Two of these lock the 150 mm platter of a rotary table against 25 Nm of milling torque, so that the cut bypasses the worm gear; 1,200 a year are needed. With radii from the spindle and heights from the platter's seat, the platter's rim has a groove from 11 to 16 mm high, cut in to 70 mm radius, and the housing beside it has a pad 28 mm wide, level with the seat and reaching out to 94 mm, with an M6 thread at 83 mm and a cross groove 3.2 mm wide and 1 mm deep centred at 90.5 mm. The M6 screw pulls 5.8 kN at 7 Nm, its 6 mm high head must stay below the work face at 29 mm, and chips and coolant fall on everything.

The clamp is a short lever: it stands on its heel, the screw pulls its middle down, and a lip presses on the lower flank of the platter's groove. The lip gets 5.8 kN × 7.5 / 17.8 = 2.4 kN. Two lips hold 2 × 0.15 × 2.4 kN × 73 mm = 53 Nm, twice the milling torque, before counting friction on the seat.

The 3 mm heel stands in the pad's cross groove, so the clamp can't turn with its screw. Between heel and lip the underside is 1 mm clear of the pad, so only those two places carry.

The lip is 4.5 mm thick in a 5 mm groove, which leaves 0.5 mm to lift when slack. Its 25 mm wide root bends with 2.4 kN × 2.75 mm / 84 mm³ = 79 MPa, which plain C45 takes easily.

The stepped profile is milled from bar, as 1,200 a year would not repay a die. Tumbling and satin chrome finish it.

CAD program (build123d, mm):

```python
"""Rim clamp."""

from build123d import *

PLATTER_D = 150
FLANGE_T = 11
RIM_GROOVE_D = 140
FACE_Z = -1
CLAMP_W = 25
CLAMP_H = 15.5
CLAMP_R = 83
CLAMP_OUT = 92
CLAMP_CHAMFER = 1
CLAMP_HEEL, CLAMP_RELIEF, CLAMP_GAP = 3, 1, 0.5
CLEAR = {3: 3.4, 5: 5.5, 6: 6.6, 10: 10.5}
LIP_R, CLAMP_IN = RIM_GROOVE_D / 2 + CLAMP_GAP, PLATTER_D / 2 + CLAMP_GAP

with BuildPart() as clamp:
    with BuildSketch(Plane.XZ):
        Polygon((LIP_R, FLANGE_T), (CLAMP_IN, FLANGE_T), (CLAMP_IN, CLAMP_RELIEF), (CLAMP_OUT - CLAMP_HEEL, CLAMP_RELIEF),
                (CLAMP_OUT - CLAMP_HEEL, FACE_Z), (CLAMP_OUT, FACE_Z), (CLAMP_OUT, CLAMP_H), (LIP_R, CLAMP_H), align=None)
    extrude(amount=CLAMP_W / 2, both=True)
    chamfer(clamp.edges().group_by(Axis.Z)[-1], CLAMP_CHAMFER)
    with Locations((CLAMP_R, 0)):
        Hole(CLEAR[6] / 2)

result = clamp.part
```
